Design the sill under a cabinet's lift-off service door. It spans the 436 mm between two uprights, flush with their front face, and the door's lower edge stands on it 34 mm above the floor. Two 5 mm pins point 8.5 mm down from the door, 140 mm either side of the centre and 14 mm behind the front face. They locate the door while it tilts out and is lifted away, and a foam seal behind the door pushes it forward. A door frame stands with its face 30 mm behind the front, and the floor plate begins 15 mm behind it. The sill gets kicked and mopped. Yearly need: 500.

Mops and shoes call for 304 stainless, and 1.5 mm is enough once it is folded into a channel. It is laser cut and bent on the press brake.

The front is 34 mm high to meet the door. The top flange runs 30 mm back to the door frame, where it can be welded, and the bottom lip runs 15 mm back to the floor plate's edge.

The pins drop into two 6.2 mm holes. That play lets the door tilt. Because the seal pushes the door forward, I centre the holes 14.5 mm behind the face instead of 14. The pins then rest near the front edge of their holes and the door sits where it should. The holes start 11.4 mm from the face, well clear of the fold.

The part in OpenSCAD (millimetres):

```openscad
// Rail.

$fn = 96;

WIDTH = 520;
SHEET = 1.5;
POST = 42;
LIP = 15;
RAIL_Z = 34;
BAY = WIDTH - 2 * POST;
DOOR_PIN = [140, 14];
FRAME_Y = 30;
BEND = 2 * SHEET; // outer radius; the inner one is SHEET

eps = 0.01;

function arc(center, r, from, to, steps = $fn / 4) = [
    for (i = [0 : steps])
        let (a = from + (to - from) * i / steps)
            center + r * [cos(a), sin(a)]
];

module profile() {
    top = [BEND, RAIL_Z - BEND];
    bottom = [BEND, BEND];

    polygon(concat(
        [[FRAME_Y, RAIL_Z]],
        arc(top, BEND, 90, 180),
        arc(bottom, BEND, 180, 270),
        [[LIP, 0], [LIP, SHEET]],
        arc(bottom, SHEET, 270, 180),
        arc(top, SHEET, 180, 90),
        [[FRAME_Y, RAIL_Z - SHEET]]
    ));
}

// the seal pushes the door's pins to the front of these holes
module pin_holes() {
    for (side = [-1, 1])
        translate([side * DOOR_PIN[0], DOOR_PIN[1] + 0.5, RAIL_Z - SHEET - eps])
            cylinder(d = 6.2, h = SHEET + 2 * eps);
}

module rail() {
    difference() {
        rotate([90, 0, 90])
            linear_extrude(height = BAY, center = true)
                profile();
        pin_holes();
    }
}

rail();
```
